Carry a drive wheel and the last planet stage of its gearbox. Datum is the rear bearing's back face. Forward of it, two 25 × 47 × 12 bearings fill 0 to 12 and 27.5 to 39.5 mm, and a seal sleeve ends at 48. A 25 mm hub with an 8 × 7 × 22 key follows to 72.5, clamped by an M8 bolt. Behind it, three planets (20.8 mm over the tips, 15.2 mm long with washers and play) start at 7 mm on a 19.2 mm radius, at 90, 210 and 330 degrees, on pins with 7.02 mm feet. A 52 mm cheek holds the pins' far ends by M4 screws at radius 20, at 30, 155 and 270 degrees. A sun, also 20.8 mm over its tips, turns between the planets; its flanged bush is 10 mm outside. Behind the datum the carrier turns inside a 55 mm bore up to 6.5 mm, then inside a fixed ring gear, 56.2 mm across its tooth tips, with which the planets mesh. Loads are 30 N m, with 700 N up and 400 N along at 60 mm forward; 3,000 a year.

Shaft and planet carrier are one forging in 42CrMo4, so no joint between them has to pass the 30 N m. Forging also saves turning a 25 mm shaft out of 52 mm bar, 3,000 times a year.

The wheel's loads, 806 N together, bend the shaft most at the front bearing: 806 N × 26.5 mm on 25 mm diameter is 14 MPa. The journal is 25.015 mm, a light press in the bearings, while the wheel seat is 24.97 mm so that the hub slides off by hand.

The carrier is 52 mm across. Four 22 mm pockets clear the planets and the sun by 0.6 mm, and what remains between them forms three posts that reach the cheek. Each pin is thus held at both ends. The pins' holes are reamed with the cheek screwed on, so that both ends line up. A 31 mm collar keeps the carrier plate off the bearing's outer ring.

CAD program (build123d, mm):

```python
"""Output shaft. Forged in one with the output carrier, whose three posts stand between the planets; z = 0 at the bearing shoulder."""

import math
from build123d import *

BEARING_PRESS = 0.015
PLAY = 0.03
PITCH = {1.6: 0.35, 3: 0.5, 4: 0.7, 5: 0.8, 6: 1, 8: 1.25}
WHEEL_AT = -32
HUB_BACK = 12
WALL = 10
CASE_AT = WALL
NOSE_L = 29
LIP_SEAL, SEAL_GAP = (30, 52, 7), 0.5  # DIN 3760: bore, outside, width
MAIN_BEARING = (25, 47, 12, 32)  # 6005 C3: bore, outside, width, inner ring
SPACER_D, SPACER_L = 31, 15.5  # the bearings stand 27.5 apart and 26.5 from the tread: 700 N puts 1380 N on the front one and moves the planets 0.04
NOSE_AT = CASE_AT - NOSE_L
FRONT_BEARING_AT = NOSE_AT + LIP_SEAL[2] + SEAL_GAP
REAR_BEARING_AT = FRONT_BEARING_AT + MAIN_BEARING[2] + SPACER_L
SHAFT_AT = REAR_BEARING_AT + MAIN_BEARING[2]
MODULE = 0.8
OUT_SUN_TEETH = 24
OUT_PLANET_TEETH = 24
IN_FACE, OUT_FACE = 8, 14
OUT_ORBIT = MODULE * (OUT_SUN_TEETH + OUT_PLANET_TEETH) / 2
PLANETS = [90, 210, 330]
SHAFT_D = 25
SHAFT_OUT = 25
SHAFT_COLLAR_L = 1
CARRIER_D = 52
OUT_CARRIER_T = 6
PLANET_POCKET_D = 22
POCKET_NECK = 12
CHEEK_SCREW_R = 20
CHEEK_THREAD = 9.5
CHEEK_KEYING = 5
CHEEK_SCREWS = [a + 60 + CHEEK_KEYING * (a == PLANETS[0]) for a in PLANETS]
KEY = (8, 7, 22)  # DIN 6885 A: width, height, length
KEY_SEAT = 4
KEY_FROM_TIP = 1.5
SHAFT_THREAD = 19
NEEDLES = (8, 11)
PLANET_WASHER_T = 0.5
END_FLOAT = 0.2
OUT_RACE, IN_RACE = (face + 2 * PLANET_WASHER_T + END_FLOAT for face in (OUT_FACE, IN_FACE))
PIN_FOOT_D = 7
BUSH = (8, 10, 7.5, 15, 1)
BUSH_PROUD = 0.3
RELIEF_W, RELIEF_DEPTH = 1.5, 0.2  # grinding relief at a shoulder
SHAFT_L = SHAFT_AT - NOSE_AT + SHAFT_OUT
OUT_PIN_AT = SHAFT_AT + SHAFT_COLLAR_L + OUT_CARRIER_T
CHEEK_AT = OUT_PIN_AT + OUT_RACE
SLEEVE_AT = WHEEL_AT + HUB_BACK


def polar(r, angle):
    return r * math.cos(math.radians(angle)), r * math.sin(math.radians(angle))


def circle_of(r, angles):
    return [polar(r, a) for a in angles]


def corners(points, closed=True):
    """The points with their corners broken, as (u, v, radius of the arc that ends there: + anticlockwise, 0 for a line)."""
    path = []
    for k, (u, v, *broken) in enumerate(points):
        if not broken or not broken[0] or (not closed and k in (0, len(points) - 1)):
            path.append((u, v, 0))
            continue
        here = Vector(u, v)
        back, ahead = ((Vector(*points[i % len(points)][:2]) - here).normalized() for i in (k - 1, k + 1))
        radius = max(-broken[0], 0)
        reach = radius / math.tan(math.acos(back.dot(ahead)) / 2) if radius else broken[0]
        start, end = here + back * reach, here + ahead * reach
        path += [(start.X, start.Y, 0), (end.X, end.Y, math.copysign(radius, ahead.cross(back).Z))]
    return path


def outline(points, plane=Plane.XY):
    path = corners(points)
    with BuildSketch(plane) as sketch:
        with BuildLine():
            for a, b in zip(path[-1:] + path, path):
                if b[2]:
                    RadiusArc(a[:2], b[:2], -b[2])
                elif math.dist(a[:2], b[:2]) > 1e-6:
                    Line(a[:2], b[:2])
        make_face()
    return sketch.sketch


def turned(profile, mode=Mode.ADD):
    revolve(outline(profile, Plane.XZ), Axis.Z, mode=mode)


def ring_profile(bore, outside, start, end, edge=0):
    return [(bore / 2, start, edge), (outside / 2, start, edge), (outside / 2, end, edge), (bore / 2, end, edge)]


def discs(d, places, z=0):
    with BuildSketch(Plane.XY.offset(z)) as sketch:
        with Locations(*places):
            Circle(d / 2)
    return sketch.sketch


def holes(d, places, start, end):
    extrude(discs(d, places, start), amount=end - start, mode=Mode.SUBTRACT)


def blind_holes(d, places, start, depth, tapped=False):
    """Holes from the face at start, to +z or (negative depth) to -z; the drill runs on under a tap or reamer."""
    way = math.copysign(1, depth)
    holes(d, places, start, start + depth)
    drill, further = pilot_drill(d, tapped)
    holes(drill, places, start, start + depth + way * further)


def pilot_drill(d, tapped):
    """The drill under a tap or reamer, and how far it runs past it."""
    return (round(d - PITCH[d], 1), 2 * PITCH[d]) if tapped else (d - 0.2, 0.7)


def countersinks(d, places, z, way):
    """90 degree seats, d across in the face at z; they narrow toward way."""
    with Locations(*[Plane((x, y, z), z_dir=(0, 0, way)) for x, y in places]):
        Cone(d / 2, 1, d / 2 - 1, align=(Align.CENTER, Align.CENTER, Align.MIN), mode=Mode.SUBTRACT)


def keyseat(key, shaft_d, depth, middle):
    """The outline of a round-ended key on the floor of its seat, on the shaft's +y side."""
    with BuildSketch(Plane((0, shaft_d / 2 - depth, middle), x_dir=(0, 0, 1), z_dir=(0, 1, 0))) as sketch:
        SlotOverall(key[2], key[0])
    return sketch.sketch


JOURNAL_D, WHEEL_SEAT_D = SHAFT_D + BEARING_PRESS, SHAFT_D - PLAY
SHAFT_STEP = SLEEVE_AT - SHAFT_AT
POCKET_FLOOR, SHAFT_BACK = OUT_PIN_AT - SHAFT_AT, CHEEK_AT - SHAFT_AT
SHAFT_OUTSIDE = [(WHEEL_SEAT_D / 2 - 0.6, -SHAFT_L), (WHEEL_SEAT_D / 2, 0.6 - SHAFT_L), (WHEEL_SEAT_D / 2, SHAFT_STEP), (JOURNAL_D / 2, SHAFT_STEP + 1), (JOURNAL_D / 2, 0),
                 (SPACER_D / 2, 0), (SPACER_D / 2, SHAFT_COLLAR_L, -0.5), (CARRIER_D / 2, SHAFT_COLLAR_L, 0.5), (CARRIER_D / 2, SHAFT_BACK - 0.5), (CARRIER_D / 2 - 0.5, SHAFT_BACK)]
SHAFT_KEY_Z = KEY_FROM_TIP + KEY[2] / 2 - SHAFT_L
BUSH_RECESS_D, BUSH_RECESS_L, BUSH_SEAT_L = BUSH[3] + 1, BUSH[4] - BUSH_PROUD, BUSH[2] + 1
PIN_R = (NEEDLES[0] - PLAY) / 2


def pin_sockets(orbit, z, depth, room=0):
    """Reamed holes from the face at z, each with the conical seat on which its pin stops; room sinks the seats further."""
    holes(PIN_FOOT_D, circle_of(orbit, PLANETS), z, z + depth)
    countersinks(2 * (PIN_R + room), circle_of(orbit, PLANETS), z, math.copysign(1, depth))


with BuildPart() as shaft:
    turned([(0, -SHAFT_L), *SHAFT_OUTSIDE, (0, SHAFT_BACK)])
    turned(ring_profile(SHAFT_D - 2 * RELIEF_DEPTH, SHAFT_D + 1, -RELIEF_W, 0), Mode.SUBTRACT)
    extrude(keyseat(KEY, SHAFT_D, KEY_SEAT, SHAFT_KEY_Z), amount=KEY[1], mode=Mode.SUBTRACT)
    blind_holes(8, [(0, 0)], -SHAFT_L, SHAFT_THREAD, tapped=True)
    holes(PLANET_POCKET_D, [(0, 0), *circle_of(OUT_ORBIT, PLANETS)], POCKET_FLOOR, SHAFT_BACK)
    with BuildSketch(Plane.XY.offset(POCKET_FLOOR)):
        with PolarLocations(OUT_ORBIT / 2, len(PLANETS), PLANETS[0]):
            Rectangle(OUT_ORBIT, POCKET_NECK)
    extrude(amount=OUT_RACE, mode=Mode.SUBTRACT)
    pin_sockets(OUT_ORBIT, POCKET_FLOOR, -POCKET_FLOOR)
    blind_holes(4, circle_of(CHEEK_SCREW_R, CHEEK_SCREWS), SHAFT_BACK, -CHEEK_THREAD, tapped=True)
    holes(BUSH_RECESS_D, [(0, 0)], POCKET_FLOOR - BUSH_RECESS_L, POCKET_FLOOR)
    blind_holes(BUSH[1], [(0, 0)], POCKET_FLOOR, -BUSH_SEAT_L)

result = shaft.part
```
